Design the small post that carries one end of a guard rail on top of a drinks cart.

- It stands on a lacquered shelf over a 4.5 mm hole. An M4 screw comes up through the hole and reaches 10.4 mm above the face.
- The rail is a 5 mm brass rod, horizontal, with its axis 20 mm above the face. It arrives from one side only, and its end lies 2 mm past the post's axis.
- The post must stop the rail lengthwise, with 0.5 mm to spare, and offer a seat for adhesive.
- Flat board reaches 10 mm from the post's axis.
- Loads are knocks from sliding glasses.
- It is in full view: gold, classical, and wiped clean of drinks.
- Six to a cart, 18,000 a year.

At 18,000 a year, a small round part like this belongs on a bar lathe. Free-cutting brass C360 turns and taps cleanly; polish and clear lacquer keep its colour.

The head is a 12 mm ball centred on the rail. A 5.1 mm cross hole enters from one side and stops 2.5 mm past the axis, so its floor traps the rail with 0.5 mm of play. About 3.4 mm of brass stays above the hole.

From below, an M4 thread 12 mm deep takes the screw's 10.4 mm. Its drill goes 14.5 mm deep for the tap's lead, and the drill's tip still ends 2 mm under the cross hole. The base flares to 12 mm to stand steadily and cover the hole in the shelf. Two beads and coves shape the stem, with a 7 mm neck under the ball. The post is 26 mm tall.

The part in CadQuery (millimetres):

```python
"""Post."""

from math import asin, atan2, cos, dist, radians, sin, tan
import cadquery as cq

RAIL_H = 20
BALL_R = 6
RAIL_HOLE, RAIL_PAST = 5.1, 2.5  # the blind hole's floor lies past the ball's centre
POST = [(0, 0, 0), (0, 6, 0), (0.8, 6, 0), (3.8, 4, -1), (5.6, 4.9, 0.7), (7.2, 4.3, -0.8), (10.2, 5.7, 2.2), (14.2, 3.5, -1.2),
        (RAIL_H, BALL_R, BALL_R), (RAIL_H + BALL_R, 0, 0)]
POST_TAP = (4, 12, 3.3, 14.5)  # M4: diameter, depth, tap drill, its depth


def tangents(arcs):
    """The straight runs (start, end) that link arcs (x, y, radius) like a closed belt; a positive radius turns left."""
    runs = []
    for (x0, y0, r0), (x1, y1, r1) in zip(arcs, arcs[1:] + arcs[:1]):
        heading = atan2(y1 - y0, x1 - x0) + asin(round((r0 - r1) / dist((x0, y0), (x1, y1)), 12))
        right = (sin(heading), -cos(heading))
        runs.append(((x0 + right[0] * r0, y0 + right[1] * r0), (x1 + right[0] * r1, y1 + right[1] * r1)))
    return runs


def centres(rows):
    """The arcs of a turning's rows."""
    return [(r - curve, z, curve) for z, r, curve in rows]


def turning(rows):
    """A solid turned about z."""
    runs = tangents(centres(rows))
    profile = cq.Workplane("XZ").moveTo(*runs[0][0])
    for (start, end), (following, _) in zip(runs, runs[1:] + runs[:1]):
        if dist(start, end) > 1e-6:
            profile = profile.lineTo(*end)
        if dist(end, following) > 1e-6:
            profile = profile.tangentArcPoint(following, relative=False)
    return profile.close().revolve(360, (0, 0, 0), (0, 1, 0))


def drilled(d, depth):
    """The room that a 118 degree drill leaves, from z = 0 upward."""
    return (
        cq.Workplane("XZ")
        .polyline([(0, 0), (d / 2, 0), (d / 2, depth), (0, depth + d / 2 / tan(radians(59)))])
        .close()
        .revolve(360, (0, 0, 0), (0, 1, 0))
    )


def tapped(d, thread, core, depth):
    """The room of a blind tapped hole, from z = 0 upward."""
    return drilled(core, depth).union(cq.Workplane("XY").circle(d / 2).extrude(thread))


rail_hole = (
    drilled(RAIL_HOLE, 2 * BALL_R)
    .rotate((0, 0, 0), (0, 1, 0), -90)
    .translate((2 * BALL_R - RAIL_PAST, 0, RAIL_H))
)

result = turning(POST).cut(tapped(*POST_TAP)).cut(rail_hole)
```
